- Snap element of a fuse switch: the hand turns it to dead centre, then two springs throw it on, so contact speed doesn't depend on the hand.
- Datum: handle shaft's axis, Z forward from the switch's back, X right, Y up.
- Handle shaft: 12.6 mm, with two opposite 80° dogs, radius 7.2 to 10.3, Z 18.7 to 22.5. They need 52° of free play and push with up to 4.5 N m. In OFF one dog spans -100° to -20° from +X, and the shaft turns 5° toward ON, clockwise from the front, before they push.
- Spring guides: 1.9 mm thick, 4.2 mm eyes at Z 8.3, radius 12, opposite each other. Each pushes with up to 270 N, from seats at X 0, Y ±47, so at dead centre the eyes lie on the Y axis.
- Travel 120°: OFF lies 65° before dead centre, ON 55° after. A fixed wedge toward -X, faces at ±17° from (-5.6, -1), stops it.
- Contact shaft's peg: at X 13.1, about 6.2 mm wide at Z 16.5, where its middle moves between Y +6.6 (OFF) and -6.6. It may move only past dead centre.
- Frame: 15.6 mm bearing, Z 3.1 to 7.1.
- 30,000 a year at low cost; 10,000 cycles, greased.

Dogs, horns, crank pins and hub sit on one small disc. At 30,000 a year they are die cast together in zinc, since milling them from bar would cost too much.

- **Dogs:** two of 48°, because 180 - 80 - 52 = 48. Each takes 4,500 / (2 x 8.9) = 253 N, about 25 MPa on its face.
- **Horns:** two 4 mm round bars, 111° apart. Either one meets the peg after about 70° of travel: 5° past dead centre when closing, 15° when opening. The springs alone therefore move the contacts.
- **Crank pins:** 4 mm where the guides turn, on 6.2 mm shoulders. At the shoulder's root, 270 N x 6.5 mm / 23 mm³ = 76 MPa. Conical tips find the guides' eyes.
- **Hub:** 15.2 mm outside, reaching back to Z 3.2. The springs push well behind the disc, and this length keeps the cam from tilting.
- **Stop faces:** flat cuts in the disc that match the wedge.

The die parts through the middle of the horns, so it needs no slides.

CAD program (FreeCAD, mm):

```python
"""Spring cam. Loose on the control shaft: the dogs push it to dead centre, then the springs throw it ahead of the hand."""

import math

import FreeCAD as App
import Part
from FreeCAD import Vector

DRAFT = 0.6
CRANK_R = 12
SPRING_Z = 8.3
CAM_OFF, CAM_ON = 65, 55  # the cam's turn from dead centre to its stops
FREE_PLAY, SLACK = 52, 5  # of the control shaft's dogs in the cam: in all, and ahead of them in OFF
CAM_Z = 16.5
CAM_R = 16
HORN = 55.6
DOG_R = 10.3
DOG_Z = 18.7
DOG_H = 3.8
DOG = (-100, -20)
STOP = Vector(-5.6, -1, 0)
STOP_ANGLE = 17
SIDES = (1, -1)
CAM_THROW = CAM_OFF + CAM_ON
O, X, Z = Vector(0, 0, 0), Vector(1, 0, 0), Vector(0, 0, 1)
CRANK = App.Rotation(Z, CAM_OFF).multVec(Vector(0, CRANK_R, 0))
SEAM = -20  # the hub's seams lie within the plate


def radius(d, z0, z, taper=DRAFT):
    """The radius at z of a round that is d wide at z0 and narrows by its draft."""
    return d / 2 - abs(z - z0) * math.tan(math.radians(taper))


def lathe(points, start=0, angle=360):
    """A solid turned about Z from corners (radius, z)."""
    wire = Part.makePolygon([Vector(r, 0, z) for r, z in points + points[:1]])
    return Part.Face(wire).revolve(O, Z, angle).rotated(O, Z, start)


def post(d, z0, z1, taper=DRAFT, seam=0):
    """A round pad or pocket from z0 that narrows toward z1 by its draft."""
    low, high = min(z0, z1), max(z0, z1)
    cone = Part.makeCone(radius(d, z0, low, taper), radius(d, z0, high, taper), high - low, Vector(0, 0, low))
    return cone.rotated(O, Z, seam)


def rod(d, x0, x1, z, turn, side):
    """A pin along a ray, with its seam on the given side, a little above the middle."""
    pin = Part.makeCylinder(d / 2, x1 - x0, Vector(0, 0, x0)).rotated(O, Z, -side * 30)
    return pin.rotated(O, X, -side * 90).rotated(O, Z, turn - side * 90).translated(Vector(0, 0, z))


def dog(start, end, z0, z1, taper):
    """A ring sector with drafted walls."""
    seam = (start + end) / 2 + 180
    shape = post(2 * (DOG_R - 0.1), z0, z1, taper, seam).cut(post(15, z1, z0, 2, seam))
    for turn in (start, end + 180):
        keep = Part.makeBox(40, 20, 30, Vector(-20, 0, -10))
        keep = keep.rotated(O, X, -taper).rotated(O, Z, turn).translated(Vector(0, 0, z0))
        shape = shape.common(keep)
    return shape


# the cam's plate, open between the horns
rim = radius(2 * CAM_R, CAM_Z, CAM_Z + 1.7, 2)
cam = lathe(
    [(0, CAM_Z - 1.7), (0, CAM_Z + 1.7), (rim, CAM_Z + 1.7), (CAM_R, CAM_Z), (rim, CAM_Z - 1.7)],
    CAM_THROW / 2 + HORN,
    360 - 2 * HORN,
)
for s, turn in zip(SIDES, (0, CAM_THROW)):
    stop = Part.makeBox(28, 19.9, 4, Vector(-20, -20 if s > 0 else 0.1, CAM_Z - 2))
    stop = stop.rotated(O, Z, -s * STOP_ANGLE).translated(STOP).rotated(O, Z, turn)
    cam = cam.cut(stop)  # faces that stop OFF and ON

for s in SIDES:
    cam = cam.fuse(rod(4, 9, CAM_R - 0.2, CAM_Z, CAM_THROW / 2 - s * HORN, s)).removeSplitter()

cam = cam.fuse(post(2 * DOG_R, CAM_Z, DOG_Z - 0.1, 2, SEAM)).removeSplitter()
cam = cam.fuse(post(2 * DOG_R, CAM_Z, CAM_Z - 1.7, 2, SEAM)).removeSplitter()
cam = cam.fuse(post(15.2, CAM_Z, 3.2, DRAFT, SEAM)).removeSplitter()

first = dog(DOG[1] + FREE_PLAY - SLACK, DOG[0] + 180 - SLACK, DOG_Z - 0.1, DOG_Z + DOG_H, 1)
crank = lathe(
    [
        (0, SPRING_Z - 3.3),
        (0, CAM_Z - 1),
        (3.1, CAM_Z - 1),
        (radius(6.2, CAM_Z - 1, SPRING_Z + 1.1, 1.5), SPRING_Z + 1.1),
        (2, SPRING_Z + 1.1),
        (radius(4, SPRING_Z + 1.1, SPRING_Z - 1.1), SPRING_Z - 1.1),
        (1.95, SPRING_Z - 1.1),
        (radius(3.9, SPRING_Z - 1.1, SPRING_Z - 3.3, 28), SPRING_Z - 3.3),  # finds the guide's eye
    ]
)
cam = cam.multiFuse(
    [first, first.rotated(O, Z, 180), crank.translated(CRANK), crank.translated(CRANK * -1)]
).removeSplitter()
cam = cam.cut(post(12.75, DOG_Z, 3))

result = cam
Part.show(result)
```
